Four of these hold a 440 g toy quadcopter off the ground, and each must absorb 0.27 J when it drops level from 0.25 m onto a hard floor. The floor lies 60 mm under the mouth of a socket in the hull, and the foot should touch it at least 20 mm outboard of the socket's centre. The socket is a cross-shaped hole 13 mm deep and open at its upper end, made up of a bar 4 mm thick and 9 wide, an inboard arm 4 wide and an outboard slot 3 wide, both reaching 5.6 mm from the centre, and it is larger than these sizes by 0.06 mm on every side at its upper end and by 0.2 mm at its mouth; the owner must be able to push the piece in and pull it out by hand, one way round only, and 200,000 are needed a year.

A leg that springs beats one that is merely strong, because the energy is fixed and a stiff leg only raises the force. PA6 bends far and is tough, and the shape lies flat in an injection mould parted along its middle plane.

The leg curves outward to a foot 22 to 33 mm from the socket's centre. It is an I-section with a 1.2 mm web and flanges of about the same thickness. Its width falls from 9 mm at the hull to 5 at the foot, and its depth tapers with the bending moment, so that the whole length works.

The tenon fills the cross: a cored bar, a solid inboard arm and a 3 mm wide outboard prong. The unequal arms allow one way in. The prong is 1.9 mm thick and free over 10 mm. Its 0.8 mm barb strains it by 1.5 × 1.9 × 0.8 / 10² = 2.3 %. The barb's sloping back lets a firm pull release it.

The part in CadQuery (millimetres):

```python
"""Leg. The origin is the centre of the socket's mouth; x points outboard and y up."""

import math
import cadquery as cq

SEAM = 90  # height of the hull's seam over the floor
DRAFT = 0.6
BELLY = -30  # the socket's mouth, from that seam
SOCKET_H = 13
LEG_TENON = 4
LEG_CROSS = 11.2
LEG_ARM_W = 4
LEG_PRONG_W, LEG_PRONG_T, LEG_PRONG_ROOT, LEG_BARB = 3, 1.9, 3, 0.8  # a pull of about 20 N draws the leg
LEG_W, LEG_FOOT_W, LEG_REACH, LEG_FLANGE = 9, 5, 27, 1.2


def tan(angle):
    return math.tan(math.radians(angle))


def drawn(wire, root, tip, grow=0):
    """A drafted prism between two heights. It has the wire's size, plus grow, at its tip and widens toward its root."""
    spread = abs(tip - root) * tan(DRAFT)
    ends = [
        (wire.offset2D(more, "intersection")[0] if abs(more) > 1e-6 else wire).moved(cq.Location((0, 0, z)))
        for more, z in ((grow + spread, root), (grow, tip))
    ]
    return cq.Solid.makeLoft(ends, True)


def leg_outline(inset):
    """The leg from the side, or with inset the pocket between its flanges. It tapers with the bending moment, so that all of it springs in a landing."""
    drop, x, r, k = SEAM + BELLY, LEG_REACH, LEG_CROSS / 2, inset
    top = [(2.2 * k - r, -1.5 - 0.3 * k), (2.2 * k - r, -1.2 * k), (r - 0.2 * k, -1.2 * k)]
    foot = [(x - k, 5 - drop), (x + 6 - 5.4 * k, 2.2 - drop + k / 4), (x + 6 - 5.4 * k, 1.2 * k - drop), (x - 5 + k, 1.2 * k - drop)]
    return (
        cq.Workplane("XY")
        .moveTo(*top[0])
        .lineTo(*top[1])
        .lineTo(*top[2])
        .threePointArc((x - 8 - k, -25 - k / 3), foot[0])
        .lineTo(*foot[1])
        .lineTo(*foot[2])
        .lineTo(*foot[3])
        .threePointArc((x - 13.5 + k, -28 + k / 3), top[0])
        .close()
        .val()
    )


r, bar, top = LEG_CROSS / 2, LEG_TENON / 2, SOCKET_H
slim, taper = LEG_W / 2 * tan(DRAFT), (LEG_W - LEG_FOOT_W) / 2 / (SEAM + BELLY - 2)
tenon = cq.Wire.makePolygon(
    [(x * a, y) for x in (1, -1) for a, y in ((bar, -1), (bar, top - 0.8), (bar - 0.5, top))[::x]], close=True
)

leg = cq.Workplane("XY")
for way in (-1, 1):
    leg = leg.union(drawn(leg_outline(0), 0, way * LEG_W / 2, grow=-slim))
    leg = leg.cut(drawn(leg_outline(LEG_FLANGE), way * LEG_W / 2, way * LEG_FLANGE / 2))
    leg = leg.union(drawn(tenon, 0, way * LEG_W / 2, grow=-slim))

# thinner toward the foot, and a lead-in on the tenon
low, high = BELLY - SEAM / 2, top + 1
for start, slope in ((-2, taper), (top - 0.8, -0.6)):
    at_low, at_high = (LEG_W / 2 + slope * (y - start) for y in (low, high))
    wedge = (
        cq.Workplane("YZ")
        .polyline([(low, -at_low), (high, -at_high), (high, at_high), (low, at_low)])
        .close()
        .extrude(2 * LEG_REACH, both=True)
    )
    leg = leg.intersect(wedge)

# solid arm
arm = (
    cq.Workplane("XY")
    .polyline([(-r, -1), (0, -1), (0, top), (0.6 - r, top), (-r, top - 1)])
    .close()
    .extrude(LEG_ARM_W / 2, both=True)
)

# its barb has a back of 60 degrees, which a hand can pull over
back, inner = top + LEG_BARB / tan(60), r - LEG_PRONG_T
prong = (
    cq.Workplane("XY")
    .polyline([
        (0, -1), (r, -1), (r, top), (r + LEG_BARB, back), (r + LEG_BARB, back + 0.3), (r - 0.3, top + 3), (inner + 0.5, top + 3), (inner, top),
        (inner, LEG_PRONG_ROOT), (0, LEG_PRONG_ROOT),
    ])
    .close()
    .extrude(LEG_PRONG_W / 2, both=True)
    .edges(cq.selectors.NearestToPointSelector((inner, LEG_PRONG_ROOT, 0)))
    .fillet(0.8)
)
leg = leg.union(arm).union(prong)

# cores out the bar
core = cq.Workplane("XY").center(0, top / 2 - 0.8).rect(1.4, top - 1.6).val()
core = core.fillet2D(0.5, core.Vertices())
for way in (-1, 1):
    leg = leg.cut(drawn(core, way * LEG_W / 2, way * 0.8))

result = leg
```
